This cover closes the wiring side of a shielded keystone jack from below, after the installer has punched in the wires. Datum: middle of the jack's front lower edge; D depth, H height, mm.

It slides up over a metal screen 19.7 wide, whose side walls end at H 7.9 and whose back is at D 32.35. The back ends at H 11.1, and so do the flaps that lap the side walls at the screen's four corners. On each side wall is a round bump, 0.4 high and 1.5 across its base, at D 21.3, H 9.35. Inside sits a plastic cap 19.2 wide with its underside at H −1.7. In front, the jack's nose is 14.5 wide. Beside it stand two posts, D 10.4 to 12.7, with windows 7.05 to 7.67 off centre at H 8.1 to 10.2, where the closed cover must lock. A 6.5 cable leaves rearward on an axis near H 6. Above it the screen's earth tail, 5.6 wide, runs out at H 9.4 to 9.6.

Ports stand at 24 pitch. It must screen, and go on by hand. Yearly need: 1,000,000.

Hand fitting and screening both suit thin springy sheet: 0.2 mm brass C260, nickel-plated, stamped and folded into an open box.

The side walls run 0.05 mm outside the screen's. A lip on each, flared 30 degrees, leads the wall over the screen's edge, and a window snaps over the bump. Width over the lips is 20.9 mm, inside the 24 mm pitch.

The front ends in two legs, one on each side of the nose, 14.9 mm apart. Their tabs must enter the posts' windows from the front. Legs already upright would strike the posts on the way up, so they are made 24 degrees ajar and the installer folds them in last. Windows in the leg flaps then lock on lances in the side walls.

The cable notch is 7.4 mm wide and open at the top, so the cover goes on with the cable in place. Slots along the front and rear bends ease the folding.

The part in FreeCAD (millimetres):

```python
"""Shield cover."""

import FreeCAD as App
import Part
from FreeCAD import Vector
from math import cos, radians, sin, tan

T, BEND_R, GAP = 0.2, 0.25, 0.05  # shield strip, inside radius, room between lapped walls
MID, CORNER, LAP = T / 2, T + BEND_R, T + GAP
RELIEF = CORNER + 0.1  # a bend ends this far from the wall that crosses it
LANCE_L, LANCE_W, LANCE_RISE, LANCE_SHIFT, WINDOW = 1.4, 1.3, 10, 0.3, 2.2
NOSE_W = 14.5
REAR = -32.1
TRAY_W = 19.1
GATE_ROOM = 0.1  # between the jack's plastic tray and the screen round it, for what is left of the tray's moulding gate
PAN_Y = TRAY_W / 2 + GATE_ROOM + T
PAN_BACK = REAR - LAP
FLAP_Z = 11.1
DIMPLE_X, DIMPLE_Z, DIMPLE_D, DIMPLE_H = -21.3, 9.35, 0.7, 0.4
BEND_SLOT = (1, 7)  # slots that ease the long bends
COVER_Y, COVER_Z, COVER_FRONT, COVER_BACK = PAN_Y + LAP, -2.2, -15, PAN_BACK - LAP
KNEE, LEG_L, LEG_AJAR, LEG_FLAP, LEG_WINDOW, TAB_W, TAB_L = (-10.3, 1.8), 8.1, 24, 4.3, (2.6, 5.5), 1.7, 1
COVER_FLAP, COVER_LOCK, COVER_BRIDGE = (-28.2, 3.2), (-30.6, 8.6), 2.8
TAB_Y = NOSE_W / 2 + 0.1
LIP_Z, LIP_L, LIP_FLARE = 10.5, 0.7, 30  # leads the wall over the lower edge of the screen's side wall
CABLE_W, CABLE_Z = 7.4, 6.3
NEAR = Vector(0, -1, 0)


def plane(origin, x_dir, normal):
    """A placement with its x along x_dir and its z along normal."""
    return App.Placement(origin, App.Rotation(x_dir, normal.cross(x_dir), normal, "ZXY"))


SIDE = plane(Vector(), Vector(1, 0, 0), NEAR)  # side outlines are (x, z); its offsets run toward the near side
XY = App.Placement()
YZ = plane(Vector(), Vector(0, 1, 0), Vector(1, 0, 0))


def across(width, middle=0):
    return middle - width / 2, middle + width / 2


def prism(place, points, start, end, rounds=()):
    """An outline extruded between two offsets of its plane. rounds: (radius, corner numbers)."""
    points = [Vector(x, y, start) for x, y in points]
    radii = {n % len(points): radius for radius, numbers in rounds for n in numbers}
    corners = []
    for n, p in enumerate(points):
        if n not in radii:
            corners.append([p])
            continue
        before = (points[n - 1] - p).normalize()
        after = (points[(n + 1) % len(points)] - p).normalize()
        half = before.getAngle(after) / 2
        reach = radii[n] / tan(half)
        middle = (before + after).normalize() * (radii[n] / sin(half) - radii[n])
        corners.append([p + before * reach, p + middle, p + after * reach])
    edges = []
    for last, corner in zip(corners[-1:] + corners, corners):
        edges.append(Part.LineSegment(last[-1], corner[0]).toShape())
        if len(corner) == 3:
            edges.append(Part.Arc(*corner).toShape())
    solid = Part.Face(Part.Wire(edges)).extrude(Vector(0, 0, end - start))
    solid.Placement = place
    return solid


def pad(place, us, vs, start, end, radius=0):
    """A rectangle us x vs extruded between two offsets of its plane."""
    points = [(us[0], vs[0]), (us[1], vs[0]), (us[1], vs[1]), (us[0], vs[1])]
    return prism(place, points, start, end, rounds=[(radius, range(4))] if radius else ())


def folded(place, line, start, end):
    """Sheet bent along its middle line, between two offsets of the line's plane."""
    line = [Vector(x, y, 0) for x, y in line]
    normals = [Vector(a.y - b.y, b.x - a.x, 0).normalize() for a, b in zip(line, line[1:])]
    corners = list(zip(normals[:1] + normals, normals + normals[-1:]))
    left, right = ([p + (m + n) * (side * T / 2 / (1 + m.dot(n))) for p, (m, n) in zip(line, corners)] for side in (1, -1))
    rounds = [(BEND_R + T * (side * m.cross(n).z < 0), [k if side > 0 else -1 - k])
              for side in (1, -1) for k, (m, n) in enumerate(corners[1:-1], 1)]
    return prism(place, [(p.x, p.y) for p in left + right[::-1]], start, end, rounds=rounds)


def form_plane(origin, out, toward=Vector(1, 0, 0)):
    """A place in the middle of the sheet: z points out, and y toward a lance's free end."""
    return plane(origin, toward.cross(out), out)


def lance(body, at, width):
    """A locking tab, cut on three sides and raised until its end meets the edge of a window."""
    root, reach, rise = -LANCE_L / 2, LANCE_L * cos(radians(LANCE_RISE)), LANCE_L * sin(radians(LANCE_RISE))
    tab = prism(at * YZ, [(root, -MID), (root + reach, rise - MID), (root + reach, rise + MID), (root, MID)],
                *across(width))
    return body.cut(pad(at, across(width), across(LANCE_L), -MID, MID)).fuse(tab)


COVER_LANCES = [form_plane(Vector(KNEE[0] - LEG_WINDOW[0] - LANCE_SHIFT, MID - COVER_Y, KNEE[1] + LEG_WINDOW[1]),
                           NEAR, Vector(-1, 0, 0)),
                form_plane(Vector(COVER_LOCK[0] + LANCE_SHIFT, MID - COVER_Y, COVER_LOCK[1]), NEAR)]

knee = Vector(KNEE[0], 0, KNEE[1])
leg_ahead = Vector(cos(radians(LEG_AJAR)), 0, -sin(radians(LEG_AJAR)))
leg_up = Vector(sin(radians(LEG_AJAR)), 0, cos(radians(LEG_AJAR)))
leg = plane(knee, leg_ahead, NEAR)  # x ahead, y along the leg
leg_section = plane(knee, leg_ahead, leg_up)
tip = (KNEE[0] + LEG_L * sin(radians(LEG_AJAR)), KNEE[1] + LEG_L * cos(radians(LEG_AJAR)))
floor, back, edge = COVER_Z + MID, COVER_BACK + MID, FLAP_Z - GAP
flap, flap_y = (COVER_Y + GAP, COVER_Y + LAP), COVER_Y + LAP - MID
under, slant = (plane(Vector(COVER_FRONT, 0, floor), way, way.cross(NEAR))  # x away from the front bend
                for way in (Vector(-1, 0, 0), Vector(KNEE[0] - COVER_FRONT, 0, KNEE[1] - floor)))

# Near half: rear wall, floor and front. It is sold with its legs ajar; folded upright, they lock on the lances
cover = folded(SIDE, [(back, edge), (back, floor), (COVER_FRONT, floor), KNEE, tip], 0, COVER_Y - CORNER)
cover = cover.cut(pad(slant, (COVER_BRIDGE, 2 * LEG_L), across(NOSE_W + 2 * T), -LEG_L, 1, radius=0.3))

# Side wall with its lip and snap window; behind the lip its edge falls away, so that the lip meets the screen first
lip_root, lip_end = LIP_Z - T, COVER_FLAP[0] + 0.1
rear, ahead, foot, stop = COVER_BACK + RELIEF, COVER_FRONT - 0.3, floor + RELIEF, KNEE[0] - 0.4
snap = DIMPLE_Z + DIMPLE_D / 2 + DIMPLE_H - GAP
cover = cover.fuse(folded(YZ, [(1 - COVER_Y, floor), (MID - COVER_Y, floor), (MID - COVER_Y, foot)], rear, ahead))
cover = cover.fuse(prism(SIDE, [(rear, foot), (ahead, foot), (stop, KNEE[1] + 0.4), (stop, lip_root), (lip_end, lip_root),
                                (COVER_LOCK[0], lip_root - 0.5), (COVER_LOCK[0], edge), (rear, edge)],
                         COVER_Y - T, COVER_Y, rounds=[(0.3, [2, 5, 6])]))
cover = cover.fuse(folded(YZ, [(MID - COVER_Y, lip_root), (MID - COVER_Y, LIP_Z),
                               (MID - COVER_Y - LIP_L * sin(radians(LIP_FLARE)), LIP_Z + LIP_L * cos(radians(LIP_FLARE)))],
                          lip_end, stop))
cover = cover.cut(pad(SIDE, across(WINDOW, DIMPLE_X), (snap - WINDOW, snap), COVER_Y - T, COVER_Y, radius=0.15))
cover = cover.removeSplitter()

# Rear flap
cover = cover.fuse(folded(XY, [(back, 1 - COVER_Y), (back, -flap_y), (back + RELIEF, -flap_y)], foot + T, edge))
cover = cover.fuse(prism(SIDE, [(back + RELIEF, foot + T), COVER_FLAP, (COVER_FLAP[0], edge), (back + RELIEF, edge)],
                         *flap, rounds=[(0.5, [1]), (1.5, [2])]))
cover = cover.cut(pad(SIDE, across(WINDOW, COVER_LOCK[0]), across(WINDOW - 0.2, COVER_LOCK[1]), *flap, radius=0.15))
cover = cover.removeSplitter()

# Leg flap, and the tab that enters the post's window
cover = cover.fuse(folded(leg_section, [(0, 1 - COVER_Y), (0, -flap_y), (-RELIEF, -flap_y)], RELIEF, LEG_L))
cover = cover.fuse(prism(leg, [(-RELIEF, RELIEF), (-RELIEF, LEG_L), (-LEG_FLAP, LEG_L - 0.6), (-LEG_FLAP, LEG_L / 2)],
                         *flap, rounds=[(0.8, [2, 3])]))
cover = cover.cut(pad(leg, across(WINDOW, -LEG_WINDOW[0]), across(WINDOW - 0.3, LEG_WINDOW[1]), *flap, radius=0.15))
cover = cover.cut(pad(leg, across(1), (LEG_L - TAB_W - 0.5, LEG_L + 1), 0, TAB_Y + CORNER + LAP))
cover = cover.fuse(folded(leg_section, [(0, -TAB_Y - 1), (0, -TAB_Y - MID), (-TAB_L, -TAB_Y - MID)], LEG_L - TAB_W, LEG_L))
cover = cover.removeSplitter()
for at in COVER_LANCES:
    cover = lance(cover, at, LANCE_W)

# Slots along the rear and front bends
cover = cover.cut(pad(SIDE, (COVER_BACK, COVER_BACK + CORNER), (COVER_Z, COVER_Z + CORNER), *BEND_SLOT))
for wall in (under, slant):
    cover = cover.cut(prism(wall, [(-MID, BEND_SLOT[0]), *((CORNER, y) for y in BEND_SLOT), (-MID, BEND_SLOT[1])],
                            -T, T, rounds=[(0.3, [1, 2])]))
cover = cover.removeSplitter()
cover = cover.fuse(cover.mirror(Vector(), NEAR))

# Notch for a cable of 6.5 and the earth tail
cover = cover.cut(pad(YZ, across(CABLE_W), (CABLE_Z - CABLE_W / 2, edge + CABLE_W), COVER_BACK, COVER_BACK + T, radius=2.4))

result = cover.removeSplitter()
Part.show(result)
```
